This piece hangs under a robot's lifting table and takes the push of one lifting rod. Its datum is the axis of the rod's upper pin, an M12 screw. The flat underside of the table's 20 mm aluminium carrier is 22 mm above. The rod's bearing, with a 16 mm wide ball, is clamped against the lug's outer face, so the load acts 8 mm outside that face. It reaches 2.5 kN, nearly always upward. Behind the outer face there is 25 mm of room, and along the carrier 33 mm to each side of the pin. A swinging arm comes within 23 mm of the pin's axis from below. With four to a robot, 800 are made a year.

The load's offset sets the thickness. In 20 mm plate the push acts 18 mm from the middle, 8 mm beyond the lug's edge, so it tries to tip the lug. The two screws into the carrier hold it with 2.5 x 8 / 10 = 2.0 kN together, about 1 kN each, which is little for M8.

S355 plate is laser-cut to a 40 mm wide shape, round below the pin and square above, with a flat top that bears on the carrier. The M12 thread runs through the full 20 mm, so the pin needs no nut in the narrow space behind.

The M8 holes are 22 mm apart and 12 mm deep, one on each side of the pin's hole, with 6 mm of steel left between. The lug is tumbled and zinc-plated.

The model, in build123d:

```python
"""Lug, drawn lying on a face: z runs along the pin's axis, and y points up to the carrier."""

from build123d import *

HEIGHT = 342
TABLE_T = 8
STROKE = 60
LINK_L = 54
SHAFT_Z = 268
ARM_Z = SHAFT_Z - STROKE / 2
CRANK_T = 20
CARRIER_T = 20
CARRIER_Z = HEIGHT - TABLE_T - CARRIER_T
LUG_W, LUG_HOLES, LUG_TAP = 40, (22, 0), 12
SIDES = (1, -1)  # left, right
LOW = (Align.CENTER, Align.CENTER, Align.MIN)


def outline(*corners):
    """A face through corners (x, y) or (x, y, fillet radius)."""
    face = Face(Wire.make_polygon([c[:2] for c in corners]))
    for x, y, *radius in corners:
        if radius:
            face = face.fillet_2d(radius[0], [face.vertices().sort_by_distance((x, y, 0))[0]])
    return face if face.normal_at().Z > 0 else -face


def box(x0, x1, y0, y1, radius=0):
    return outline(*[(x, y, radius)[: 3 if radius else 2] for x, y in ((x0, y0), (x1, y0), (x1, y1), (x0, y1))])


def grid(pitch, centre=(0, 0)):
    """The corners of a hole pattern; a pitch of 0 gives a pair."""
    return sorted({(centre[0] + i * pitch[0] / 2, centre[1] + j * pitch[1] / 2) for i in SIDES for j in SIDES})


def holes(points, diameter):
    with Locations(*points):
        Circle(diameter / 2, mode=Mode.SUBTRACT)


rise, half = CARRIER_Z - ARM_Z - LINK_L, LUG_W / 2
with BuildPart() as lug:
    with BuildSketch():
        Circle(half)
        add(box(-half, half, 0, rise))
        holes([(0, 0)], 12)
    extrude(amount=CRANK_T)
    with Locations(*[Pos(x, rise, CRANK_T / 2) * Rot(90, 0, 0) for x, _ in grid(LUG_HOLES)]):
        Cylinder(8 / 2, LUG_TAP, align=LOW, mode=Mode.SUBTRACT)

result = lug.part
```
